A lever in a circuit breaker strikes an oil buffer at the end of its swing. The part wanted is the buffer's piston with its rod.

- Stroke: 16 mm, downward.
- Liner round the piston: 28 mm bore.
- Gland round the rod: 16 mm bore, 56 mm long, with an O-ring of 2.5 mm cord in a groove 20 mm across. Its lower end stops the piston at the top of the stroke; its upper end stops the striking head at the bottom.
- Striking head: 42CrMo4, sits on the rod, with a hole 12 mm wide and 11 mm deep.
- Load: 53 MPa under the piston, or 33 kN along the rod, 10,000 times.
- On the way up, oil must pass down through the piston quickly. A loose ring under it, 26.4 mm outside, 10.4 mm inside and 1.5 mm thick, shuts that way on the downstroke and needs 1.5 mm of lift. A 22 mm washer with an M6 screw retains it and takes the return spring.
- Oil below, cabinet air above. 300 a year.

Piston and rod are one piece, turned from tempered 42CrMo4 and ground in line, because both run in close bores: 27.94 mm in the liner and 15.94 mm in the gland. The rod is chromed where it slides through the O-ring.

Between piston and head the rod is 72 mm long, the gland's 56 mm plus the 16 mm stroke, so both stops work on the gland.

The highest pressure is under the head. Its hole is deeper than the 10 mm spigot, so the load passes through the shoulder, 33,000 N on 54 mm², or about 610 MPa. Mild steel would yield there. Tempered 42CrMo4 of this size yields at about 750 MPa, so rod and head hold. The rod itself carries 165 MPa.

The rod enters the gland from below, spigot first. A sharp shoulder, 15.94 mm across, would cut the O-ring, which stands in to 15 mm. So the rod's upper end has a lead-in, down to 14.6 mm over a length of 2 mm. It takes 32 mm² from the shoulder, which would otherwise carry 380 MPa.

Grinding leaves a radius in a plain corner, and at the piston and the spigot gland and head would ride on it instead of on their faces. So each corner has a groove 2 mm wide and 0.3 mm deep, one in the rod beside the piston and one in the spigot beside the shoulder. The tool that turns them has a 0.2 mm radius, which stays within that depth. In its groove, where the hole for the washer's screw ends, the rod has 165 mm² left and carries 200 MPa.

Six 4 mm ports let the oil through on the return. On a 21.5 mm circle they clear the rod and still lie under the ring. Below them a 10 mm neck, 3 mm long, guides the ring and gives it its 1.5 mm of lift. An M6 thread, 12 mm deep from the neck's end, takes the washer's screw.

The model, in OpenSCAD:

```openscad
// Buffer plunger, upright. z = 0 is the top of the striking head, 18 mm above the rod's shoulder.

$fn = 96;
eps = 0.01;

PRESS = 0.04;
RUN = 0.06;
BUFFER_MOUTH = -18;
SLEEVE_BORE = 28;
BUFFER_ROD_D = 16;
BUFFER_SPIGOT = [12, 10];       // diameter, length
BUFFER_PISTON = [-102, -90];    // under, over
BUFFER_PORTS_D = 21.5;          // pitch circle
BUFFER_PORTS = 6;
LEAD_IN = [14.6, 2];            // diameter at the shoulder, length; the O-ring stands in to 15
UNDERCUT = [2, 0.3];            // width, depth

under = BUFFER_PISTON[0];
over = BUFFER_PISTON[1];
spigot = BUFFER_SPIGOT[0];
length = BUFFER_SPIGOT[1];
rod = BUFFER_ROD_D - RUN;

// A shaft along z from start, in steps of [diameter, z at which it ends], with a chamfer on its far end.
// A step with true as its third item is a cone, from the step before it to its own diameter.
module stepped(start, steps, chamfer) {
    last = len(steps) - 1;
    r = steps[last][0] / 2;
    end = steps[last][1];
    rotate_extrude()
        polygon([
            [0, start],
            for (i = [0:last])
                each (len(steps[i]) > 2 ? [[steps[i][0] / 2, steps[i][1]]] : [
                    [steps[i][0] / 2, i == 0 ? start : steps[i - 1][1]],
                    [steps[i][0] / 2, steps[i][1] - (i == last ? chamfer : 0)]
                ]),
            [r - chamfer, end],
            [0, end]
        ]);
}

// Blind hole that ends in the drill's point.
module drill(d, depth) {
    translate([0, 0, -eps])
        cylinder(d = d, h = depth + eps);
    rotate_extrude()
        polygon([[0, 0], [d / 2, 0], [d / 2, depth], [0, depth + 0.3 * d]]);
}

// Blind tapped hole, drilled three pitches deeper than the thread.
module tap(m, depth, pitch) {
    drill(m - pitch, depth + 3 * pitch);
    translate([0, 0, -eps])
        cylinder(d = m, h = depth + eps);
}

difference() {
    stepped(under - 3, [
        [10, under],
        [SLEEVE_BORE - RUN, over],
        [rod - 2 * UNDERCUT[1], over + UNDERCUT[0]],
        [rod, BUFFER_MOUTH - LEAD_IN[1]],
        [LEAD_IN[0], BUFFER_MOUTH, true],
        [spigot + PRESS - 2 * UNDERCUT[1], BUFFER_MOUTH + UNDERCUT[0]],
        [spigot + PRESS, BUFFER_MOUTH + length]
    ], chamfer = 1);

    for (k = [0:BUFFER_PORTS - 1])
        rotate([0, 0, k * 360 / BUFFER_PORTS])
            translate([BUFFER_PORTS_D / 2, 0, under - eps])
                cylinder(d = 4, h = over - under + 2 * eps);

    translate([0, 0, under - 3])
        tap(6, 12, pitch = 1);
}
```
